Sucked onto the pool floor with up to about 210 N and dragged along it in jerks, this ring takes the wear under a cleaner's foot and must be changed by hand, without tools. It hangs on a round flange 134 mm in diameter, cut flat at the front 62 mm from its centre, between 7.4 and 11 mm above the floor, with a 92 mm neck above and an 87 mm water opening in its middle; a slip ring 130 mm in diameter turns on top of it at 13.85 mm, and water holes in the disc around it begin at 84 mm radius and must stay clear. At least 550 mm² of passage has to remain open from its rim to the middle when it sits on the floor, in chlorinated water with sand, and 20,000 are made a year.

The part must stretch over a flange and resist abrasion, so I use injection-moulded TPU. It must be a soft polyether grade, about 85 Shore A: polyester grades break down in water, and hard ones don't stretch by hand.

An inward lip, 60 mm in radius and 2.8 mm thick, closes over the 67 mm flange. It overlaps by 7 mm, but by only 2 mm at the middle of the flange's flat, where it would peel off first. It stretches 67 / 60, or 12%, going on, which a hand can do. Its top at 13.8 mm is the face on which the slip ring runs.

Eight radial grooves, about 14 mm wide and 5.9 mm deep, pass some 80 mm² each, 640 mm² in all. They leave 1.5 mm of material under the flange. The grooves are 15.4 mm wide at the floor, so wear of (640 - 550) / (8 × 15.4) = 0.7 mm uses up the spare passage: the sole must be changed when they are down to 5.2 mm deep. Between them stand eight pads that carry the load.

The outside radius is 80 mm, 4 mm short of the disc's holes, with rounded edges to slide over joints in the floor. The rim and pads are cored from below to avoid thick, slow-cooling lumps. The rim's outer wall still stays up to 5.6 mm thick, twice the lip, so it takes about four times as long to cool and sets the moulding cycle. A split ring in the mould forms the outside and opens first, so the lip can roll off its core.

The part in FreeCAD (millimetres):

```python
"""Sole. A soft ring with eight pads; its lip is stretched over the foot's flange."""

import math
import FreeCAD as App
import Part
from FreeCAD import Vector

WALL = 2.5
LOWER_FLANGE = (67, 62, 7.4, 11)  # radius, flat at the front, from z, to z
SOLE_R, SOLE_H, SOLE_MOUTH_R, SOLE_LIP_R = 80, 13.8, 44, 60
SOLE_GROOVES, SOLE_GROOVE_W, SOLE_GROOVE_H = 8, 14, 5.9

X, Y, Z = Vector(1, 0, 0), Vector(0, 1, 0), Vector(0, 0, 1)


def sin(angle):
    return math.sin(math.radians(angle))


def tan(angle):
    return math.tan(math.radians(angle))


def outline(across, *corners):
    """A polygon on the upright plane along across; a corner (x, y, r) is rounded."""
    points = [across * corner[0] + Z * corner[1] for corner in corners]
    bends = []
    for i, corner in enumerate(corners):
        point = points[i]
        if len(corner) == 2:
            bends.append([point])
            continue
        radius = corner[2]
        back = (points[i - 1] - point).normalize()
        ahead = (points[(i + 1) % len(points)] - point).normalize()
        inward = (back + ahead).normalize()
        angle = math.degrees(back.getAngle(ahead)) / 2
        setback = radius / tan(angle)
        middle = point + inward * (radius / sin(angle) - radius)
        bends.append([point + back * setback, middle, point + ahead * setback])
    edges = []
    for i, bend in enumerate(bends):
        edges.append(Part.LineSegment(bends[i - 1][-1], bend[0]).toShape())
        if len(bend) == 3:
            edges.append(Part.Arc(*bend).toShape())
    return Part.Face(Part.Wire(edges))


def turned(*corners):
    """A solid of revolution about z, from corners (radius, z)."""
    return outline(X, *corners).revolve(Vector(0, 0, 0), Z, 360)


def triangle(tip, end, z):
    """A closed triangle at height z, from its tip on the x axis out to x = end."""
    side = (end - tip) * tan(pitch / 2)
    return Part.makePolygon([Vector(tip, 0, z), Vector(end, -side, z), Vector(end, side, z), Vector(tip, 0, z)])


radius, _, z0, z1 = LOWER_FLANGE
half, depth = SOLE_GROOVE_W / 2, SOLE_GROOVE_H
reach, pitch = (half + WALL) / sin(180 / SOLE_GROOVES), 360 / SOLE_GROOVES

outside = [(SOLE_MOUTH_R, z0), (SOLE_MOUTH_R, 1.5), (SOLE_MOUTH_R + 1, 0), (SOLE_R - 4, 0, 3), (SOLE_R, 4, 4), (SOLE_R, 9, 4), (SOLE_R - 7, SOLE_H - 0.2, 6)]
sole = turned(*outside, (SOLE_LIP_R, SOLE_H, 1.5), (SOLE_LIP_R, z1), (radius + 0.2, z1, 0.5), (radius + 0.2, z0 + 1.4), (radius - 1.2, z0))

groove = outline(Y, (-half - 1, -1), (half + 1, -1), (half - 1, depth, 1.5), (-half + 1, depth, 1.5)).extrude(X * (SOLE_R + 1))
for i in range(SOLE_GROOVES):
    sole = sole.cut(groove.rotated(Vector(0, 0, 0), Z, i * pitch))

# The rim and the pads are cored out from below
sole = sole.cut(turned((radius + WALL - 0.1, -1), (SOLE_R - 5.5, -1), (SOLE_R - 5.7, 9.5), (SOLE_R - 7.5, z1), (radius + WALL + 0.1, z1)))

inset = 10 * tan(2)  # 2 degrees of draft over a height of 10
between = Part.makeLoft([triangle(reach, SOLE_R, -2), triangle(reach + inset / sin(pitch / 2), SOLE_R - inset, 8)], True, True)
pocket = between.common(turned((SOLE_MOUTH_R + WALL, -1), (radius + 0.2, -1), (radius, depth), (SOLE_MOUTH_R + WALL + 0.2, depth)))
for i in range(SOLE_GROOVES):
    sole = sole.cut(pocket.rotated(Vector(0, 0, 0), Z, (i + 0.5) * pitch))

result = sole.removeSplitter()
Part.show(result)
```
